First link of a wafer robot's folding arm; 600 a year. Origin: shoulder axis; x toward the elbow at 165; z up; millimetres.

- Drive output: face z 23, 45 across, eight M3 on a 34 circle, 18 N m peak. The drive's hollow input, 18 across, spins inside it and stands up to z 24.
- Fixed pulley round it: 80 across, z 11 to 28, bore 54. A groove for the link's lug is cut in its top, from the bore out to 70.2 across and down to z 18; it runs from one stop pad through mid-swing to the other. Stop pads on it, 10 long in the direction of swing, radius 27.5 to 34.5, z 18 to 27, centred ±106° from mid-swing; meet them at ±80°.
- Fixed boss under the drive: 76 across up to z 2.5, then 80 across up to z 4. The bottom cover's hollow end runs in the groove under this lip.
- Belt: 15 wide, middle z 20, running to a 38 mm elbow pulley.
- Idler 30 across at (77,20.7): M3 screw at (79.4,20.7), seat z 10, set from above.
- Elbow housing: spigot 68 × 8, seat z 39.5, M3 on a 75 circle at 0, ±55, ±105°.
- Elbow post: 16 across, flange seat z 11, six M3 from below on a 24 circle.
- A 4.5 tube bundle runs from shoulder axis to elbow axis. It comes up through a cable tube, 13 across, which is pressed into the link with its rim on z 31.5. On the roof at (71.5,-8.8), turned -7°, sits a union block 7 × 25 × 5 on two M2.5 screws 18 apart, with the grip sensor's plugs beside it.
- Timing: at mid-swing a 3 mm pin drops through the link's roof into a 3.4 hole in the fixed pulley, at radius 32 and 157.5°.
- Room: z -0.5 to 46; the neighbouring link's axis is 92 away.

Clean air; belt dust stays inside.

The link is a closed box round a belt, with a drive at one end and a bearing housing at the other. I mill it from solid 6061-T6 and anodise it. It is open below at the shoulder and above at the elbow, so cutters reach both pockets; 2 mm rebates take flat covers.

It is 86 mm wide, which leaves 6 mm to an equal neighbour, and 39.5 mm high. A thin skirt rises 5.5 mm more round the elbow housing.

The shoulder pocket has a radius of 40.5 mm, half a millimetre more than the pulley. Inside it a hub drops to the drive. At 18 N m each of its eight screws carries 18 / 0.017 / 8 = 132 N. A lug beside the hub meets the stop pads.

A 3 mm roof separates belt and tubes. The tubes run over it, drop through a 26 mm window between the belt's runs near x = 100 mm, and pass under the elbow in a 13 mm channel. A 36 mm window gives access to the idler.

The model, in build123d:

```python
"""Lower link. Open below at the shoulder and above at the elbow."""

import math
from functools import cache
from build123d import *

BELT_PITCH = 3
BELT_BACK = 0.8
SHOULDER_TEETH, ELBOW_TEETH, POST_TEETH, WRIST_TEETH = 80, 40, 25, 50
LINK_BELT = 519
FOREARM_BELT = 447
BELT_STRETCH = 1.0018  # of an arm's belt at 240 N a run, which keeps the return run taut at the drive's peak
REDUCER_14 = dict(flange=74, flange_t=7, bolts=(64, 8), body=54, depth=26, out_z=19, in_z=-32.5, bore=14, shaft=18, out=45, out_bolts=(34, 8), out_m=3, end=27, end_bolts=(20.5, 6))  # bolts: circle, count
IDLER_BEARING = (10, 30, 9)
SHOULDER_SEAT_Z = 655.5
SHOULDER_BOSS_D = 76
MAZE_GAP = 0.5
LINK_L = 165
LINK_R, LINK_Z, LINK_H = 43, 651.5, 39.5
ELBOW_RING_T = 5.5
COVER_T = 2
COVER_RIM = 1.5
LINK_ROOF, LINK_FLOOR, LINK_BELT_H, LINK_POCKET_R, LINK_WINDOW_X, SHOULDER_TUBE_SEAT = (28.5, 31.5), (8, 11), 20, 40.5, 100, 13
LINK_HUB_D, LINK_HUB_WEB, LINK_COVER_X = 51, 4, 20
LINK_WAIST_X, LINK_POCKET_FILLET = 107, 5.5  # the belt's room narrows up to here
ROOF_WAY_R, ROOF_WAY_ANGLE, LINK_WINDOW_D, FLOOR_WAY_R = (21, 15), -7, 26, 6.5
PLUG_BAY = (48, 98, -22, 0, 8.5)
ELBOW_SPIGOT_D = 68
ELBOW_BOLTS = 75
ELBOW_SCREW_ANGLES = (-105, -55, 0, 55, 105)
ELBOW_POST_D = 16
ELBOW_POST_BOLTS = 24
ELBOW_POST_ANGLES = (-120, -72, -24, 24, 72, 120)  # its screws stand in the thick floor, clear of the tubes' way
FOREARM_BELT_H = 15.7
TIMING_HOLE_D = 3.4
LINK_IDLER_X, FOREARM_IDLER_X, ECCENTRIC, IDLER_BOSS_D, IDLER_WINDOW = 77, 40, 2.4, 20, 36
IDLER_SHIM = (10, 16, 1)
STOP_PAD = (7, 10, 1.5)
STOP_PAD_R = 31
STOP_PAD_ANGLE = 26
STOP_LUG_D = (55.2, 67.8)
STOP_LUG_H = 19
SHOULDER_TIMING_ANGLE = 157.5
LINK_TOP_SCREWS = [(-37, 0)] + [(x, y) for x in (0, 60, 116) for y in (-37, 37)]
LINK_BOTTOM_SCREWS = [(LINK_L + 37.5, 0)] + [(x, y) for x in (90, LINK_L) for y in (-37.5, 37.5)]  # all far enough out to be reached from below at mid-swing
COUPLER_PITCH = 4
ROOF_COUPLER_X = 72
ROOF_TIE_X = 43
ELBOW_TIE_X = 140
METRIC = {2: (2.4, 0.4, 3.8, 1.5), 2.5: (2.9, 0.45, 4.5, 2), 3: (3.4, 0.5, 5.5, 2.5), 4: (4.5, 0.7, 7, 3), 5: (5.5, 0.8, 8.5, 4), 6: (6.6, 1, 10, 5), 8: (9, 1.25, 13, 6)}
RIM_BREAK = 0.5
ARM_BREAK = 0.4
THREAD_L = {2: 5, 2.5: 5.5, 3: 7, 4: 10, 5: 11, 6: 14}  # of a blind thread, where there is room
TIE_HOLE_D = 3.4
TIE_HOLE_PITCH = 8
PILOT_PLAY = 0.04
OUTPUT_PILOT_H = 0.7
CUT = Mode.SUBTRACT
CENTRE = [(0, 0)]


def polar(r, angle):
    return r * math.cos(math.radians(angle)), r * math.sin(math.radians(angle))


def ring(d, count, start=0):
    return [polar(d / 2, start + 360 * k / count) for k in range(count)]


def moved(frame, points):
    return [tuple((frame * Pos(*p)).position)[:2] for p in points]


def down(points, z):
    """Places of screws or holes that go down from the height z."""
    return [Pos(x, y, z) for x, y in points]


def up(points, z):
    return [Pos(x, y, z) * Rot(180, 0, 0) for x, y in points]


def disc(d, z0, z1, at=CENTRE, mode=Mode.ADD):
    with Locations(*down(at, (z0 + z1) / 2)):
        Cylinder(d / 2, z1 - z0, mode=mode)


def layer(sketch, z0, z1, mode=Mode.ADD, plane=Plane.XY):
    extrude(plane.offset(z0) * sketch, amount=z1 - z0, dir=plane.z_dir, mode=mode)


def drill(places, d, depth, above=0):
    with Locations(*[p * Pos(0, 0, (above - depth) / 2) for p in places]):
        Cylinder(d / 2, depth + above, mode=CUT)


def tap(places, m, depth=None):
    """Blind threads, drilled three pitches deeper."""
    depth = depth or THREAD_L[m]
    drill(places, m - METRIC[m][1], depth + 3 * METRIC[m][1])
    drill(places, m, depth, above=0.2)


def lead_in(places, d, size=0.5):
    """Chamfers the mouths of bores."""
    with Locations(*places):
        Cone(d / 2 - size, d / 2 + size, 2 * size, align=(Align.CENTER, Align.CENTER, Align.MAX), mode=CUT)


def counterbore(places, m, depth, under):
    """The places are where the heads bear, so far under the face."""
    drill(places, METRIC[m][0], depth)
    drill(places, METRIC[m][2] + (1 if m > 3 else 0.5), 0, above=under)


def countersink(places, m, depth):
    drill(places, METRIC[m][0], depth)
    sink(places, m)


def sink(places, m):
    with Locations(*places):
        Cone(m / 2, 1.12 * m, 0.62 * m, align=(Align.CENTER, Align.CENTER, Align.MAX), mode=CUT)


def break_rim(part, z, size=RIM_BREAK):
    """Chamfers the outer edge of the largest flat face at the height z."""
    faces = [f for f in part.faces().filter_by(Plane.XY) if abs(f.center().Z - z) < 1e-3]
    chamfer(max(faces, key=lambda f: f.outer_wire().length).outer_wire().edges(), size)


def round_face(d, x=0, y=0):
    with BuildSketch() as face:
        with Locations((x, y)):
            Circle(d / 2)
    return face.sketch


def outline(corners):
    """A polygon of corners (x, y) or (x, y, radius), anticlockwise."""
    with BuildSketch() as face:
        Polygon(*[c[:2] for c in corners], align=None)
        for x, y, r in [c for c in corners if len(c) == 3 and c[2]]:
            fillet(face.vertices().sort_by_distance((x, y, 0))[0], r)
    return face.sketch


def oblong(x0, x1, y0, y1, r=0):
    return outline([(x0, y0, r), (x1, y0, r), (x1, y1, r), (x0, y1, r)])


def lobe(x0, r0, x1, r1):
    """Two circles on the x axis and the tangents between them."""
    s = (r0 - r1) / (x1 - x0)
    c = math.sqrt(1 - s * s)
    (ax, ay), (bx, by) = (x0 + r0 * s, r0 * c), (x1 + r1 * s, r1 * c)
    with BuildSketch() as face:
        with BuildLine():
            Line((ax, -ay), (bx, -by))
            ThreePointArc((bx, -by), (x1 + r1, 0), (bx, by))
            Line((bx, by), (ax, ay))
            ThreePointArc((ax, ay), (x0 - r0, 0), (ax, -ay))
        make_face()
    return face.sketch


def rounded(sketch, r, where):
    """The sketch with those corners rounded for which where(corner) holds."""
    with BuildSketch() as face:
        add(sketch)
        fillet([v for v in face.vertices() if where(v)], r)
    return face.sketch


def eased(sketch, r=0.5):
    """The sketch with all its sharp corners rounded."""
    def sharp(corner):
        first, second = [edge % end for edge in sketch.edges() for end in (0, 1) if (edge @ end - Vector(corner)).length < 1e-4]
        return abs(first.dot(second)) < 0.99

    return rounded(sketch, r, sharp)


def trimmed(sketch, x0, x1, r=3):
    """What lies between x0 and x1, with the new corners rounded."""
    return rounded(sketch & oblong(x0, x1, -300, 300), r, lambda v: min(abs(v.X - x0), abs(v.X - x1)) < 1e-3)


def pitch_r(teeth):
    return teeth * BELT_PITCH / (2 * math.pi)


def belt_legs(wheels):
    """For wheels (x, y, pitch radius) taken anticlockwise, the radius negative where one presses the belt's back:
    the heading at which the belt meets each, the angle through which it turns there, and the straight run after it."""
    runs = []
    for (x, y, r), (x2, y2, r2) in zip(wheels, wheels[1:] + wheels[:1]):
        span = math.hypot(x2 - x, y2 - y)
        runs.append((math.atan2(y2 - y, x2 - x) - math.asin((r2 - r) / span), math.sqrt(span ** 2 - (r2 - r) ** 2)))
    legs = []
    for k, (_, _, r) in enumerate(wheels):
        way = math.copysign(1, r)
        legs.append((runs[k - 1][0], way * (way * (runs[k][0] - runs[k - 1][0]) % (2 * math.pi)), runs[k][1]))
    return legs


def belt_length(wheels):
    return sum(r * turn + run for (_, _, r), (_, turn, run) in zip(wheels, belt_legs(wheels)))


def two_wheels(first, second, centres):
    return [(0, 0, pitch_r(first)), (centres, 0, pitch_r(second))]


def with_idler(wheels, x, length):
    """Adds an idler at x, pressed in until the belt has its stock length."""
    r, step = IDLER_BEARING[1] / 2 + BELT_BACK, 2
    y = wheels[0][2] + (wheels[1][2] - wheels[0][2]) * x / wheels[1][0] + r
    while step > 1e-6:
        y, step = (y - step, step) if belt_length(wheels + [(x, y - step, -r)]) < length else (y, step / 2)
    return wheels + [(x, y, -r)]


LINK_HUB_H = SHOULDER_SEAT_Z + REDUCER_14["out_z"] - LINK_Z
SHOULDER_TIMING_AT = polar(REDUCER_14["bolts"][0] / 2, SHOULDER_TIMING_ANGLE)
LINK_WHEELS = with_idler(two_wheels(SHOULDER_TEETH, ELBOW_TEETH, LINK_L), LINK_IDLER_X, LINK_BELT * BELT_STRETCH)
FOREARM_WHEELS = with_idler(two_wheels(POST_TEETH, WRIST_TEETH, LINK_L), FOREARM_IDLER_X, FOREARM_BELT * BELT_STRETCH)
LINK_IDLER_SCREW, FOREARM_IDLER_SCREW = [[(wheels[2][0] + ECCENTRIC, wheels[2][1])] for wheels in (LINK_WHEELS, FOREARM_WHEELS)]
LINK_IDLER_SEAT, FOREARM_IDLER_SEAT = [belt - IDLER_BEARING[2] - IDLER_SHIM[2] for belt in (LINK_BELT_H, FOREARM_BELT_H)]
ELBOW_SCREWS = [polar(ELBOW_BOLTS / 2, a) for a in ELBOW_SCREW_ANGLES]
ELBOW_POST_SCREWS = [polar(ELBOW_POST_BOLTS / 2, a) for a in ELBOW_POST_ANGLES]
ROOF_WAY = Rot(0, 0, ROOF_WAY_ANGLE)
ROOF_COUPLER = ROOF_WAY * Pos(ROOF_COUPLER_X, 0, LINK_ROOF[1])


def coupler_ways(count):
    return [COUPLER_PITCH * (k - (count - 1) / 2) for k in range(count)]


def coupler_screws(count):
    return [(0, s * (coupler_ways(count)[-1] + 5)) for s in (-1, 1)]


def tie_holes(x):
    """A cable tie goes round the bridge between them."""
    return [(x, s * TIE_HOLE_PITCH / 2) for s in (-1, 1)]


def wedge(angle, aside):
    """What lies about the x axis between two lines, each so far beyond a ray at that angle."""
    side = [polar(2 * LINK_R, angle / 2), *moved(Rot(0, 0, angle), [(LINK_R, aside), (LINK_R / 3, aside)])]
    return outline(side + [(x, -y) for x, y in reversed(side)])


@cache
def link_top_cover_shape():
    r = LINK_R - COVER_RIM
    return trimmed(lobe(0, r, LINK_L, r), -LINK_R, LINK_L - LINK_R - 0.5)


@cache
def link_bottom_cover_shape():
    """Its hollow end runs in the groove round the shoulder's boss."""
    r = LINK_R - COVER_RIM
    return trimmed(lobe(0, r, LINK_L, r) - round_face(SHOULDER_BOSS_D + 2 * MAZE_GAP), LINK_COVER_X, 2 * LINK_L)


def link_pocket_shape(idler_boss):
    """The belt's room, from round the shoulder pulley to where it breaks into the elbow's bore."""
    r, narrow = LINK_POCKET_R, ELBOW_SPIGOT_D / 2 - 4
    return eased(lobe(0, r, LINK_WAIST_X, narrow) + oblong(LINK_WAIST_X, LINK_L, -narrow, narrow) - round_face(2 * narrow + 2, LINK_L) - idler_boss, LINK_POCKET_FILLET)


def link_hub_shape():
    """The hub on the reducer's output, with the lug that meets the buffers."""
    hub = (wedge(STOP_PAD_ANGLE, -STOP_PAD[1] / 2) & round_face(STOP_LUG_D[1])) + round_face(LINK_HUB_D)
    return rounded(hub, 3.2, lambda v: v.X > 0 and Vector(v).length < STOP_PAD_R)


elbow, idler = [(LINK_L, 0)], Pos(*LINK_IDLER_SCREW[0]) * Rot(0, 0, 90)
with BuildPart() as link:
    layer(lobe(0, LINK_R, LINK_L, LINK_R), 0, LINK_H)
    break_rim(link, 0, ARM_BREAK)
    layer(round_face(2 * LINK_R, LINK_L) - round_face(2 * (LINK_R - COVER_RIM), LINK_L), LINK_H, LINK_H + ELBOW_RING_T)  # skirt round the elbow housing
    layer(link_top_cover_shape(), LINK_H - COVER_T, LINK_H, CUT)
    layer(link_bottom_cover_shape(), 0, COVER_T, CUT)
    layer(link_pocket_shape(idler * lobe(0, IDLER_BOSS_D / 2, LINK_R, IDLER_BOSS_D / 2)), 0, LINK_ROOF[0], CUT)
    disc(IDLER_WINDOW, LINK_IDLER_SEAT, LINK_H, LINK_IDLER_SCREW, CUT)  # the tensioner is set from above
    layer(link_hub_shape(), STOP_LUG_H, LINK_ROOF[0])
    disc(STOP_LUG_D[0], 0, LINK_HUB_H - OUTPUT_PILOT_H, mode=CUT)
    disc(REDUCER_14["out"] + PILOT_PLAY, 0, LINK_HUB_H, mode=CUT)  # pilot on the reducer's output
    disc(ELBOW_SPIGOT_D, LINK_FLOOR[1], LINK_H, elbow, CUT)
    lead_in(down(elbow, LINK_H), ELBOW_SPIGOT_D)
    layer(ROOF_WAY * (lobe(0, ROOF_WAY_R[0], LINK_WINDOW_X, ROOF_WAY_R[1]) + oblong(*PLUG_BAY)), LINK_ROOF[1], LINK_H, CUT)  # the tubes' way over the roof
    disc(LINK_WINDOW_D, *LINK_ROOF, moved(ROOF_WAY, [(LINK_WINDOW_X, 0)]), CUT)  # down between the belt's runs
    layer(lobe(LINK_WINDOW_X, FLOOR_WAY_R, LINK_L, FLOOR_WAY_R), 0, LINK_FLOOR[0], CUT)  # and under the elbow
    disc(TIE_HOLE_D, *LINK_ROOF, moved(ROOF_WAY, tie_holes(ROOF_TIE_X)), CUT)
    disc(TIE_HOLE_D, *LINK_FLOOR, tie_holes(ELBOW_TIE_X), CUT)
    disc(2.5, *LINK_ROOF, moved(ROOF_COUPLER, coupler_screws(3)), CUT)
    disc(TIMING_HOLE_D, LINK_ROOF[0], LINK_H, [SHOULDER_TIMING_AT], CUT)
    disc(SHOULDER_TUBE_SEAT, 0, LINK_H, mode=CUT)
    drill(up(CENTRE, LINK_HUB_H), REDUCER_14["shaft"] + 2, 1.5)
    counterbore(down(ring(*REDUCER_14["out_bolts"]), LINK_HUB_H + LINK_HUB_WEB), 3, LINK_HUB_WEB, LINK_H)
    disc(3, 0, LINK_IDLER_SEAT, LINK_IDLER_SCREW, CUT)
    disc(ELBOW_POST_D, 0, LINK_FLOOR[1], elbow, CUT)
    countersink(up(moved(Pos(LINK_L, 0), ELBOW_POST_SCREWS), COVER_T), 3, LINK_FLOOR[1])
    tap(down(moved(Pos(LINK_L, 0), ELBOW_SCREWS), LINK_H), 3, 8)
    tap(down(LINK_TOP_SCREWS, LINK_H - COVER_T) + up(LINK_BOTTOM_SCREWS, COVER_T), 2.5)

result = link.part
```
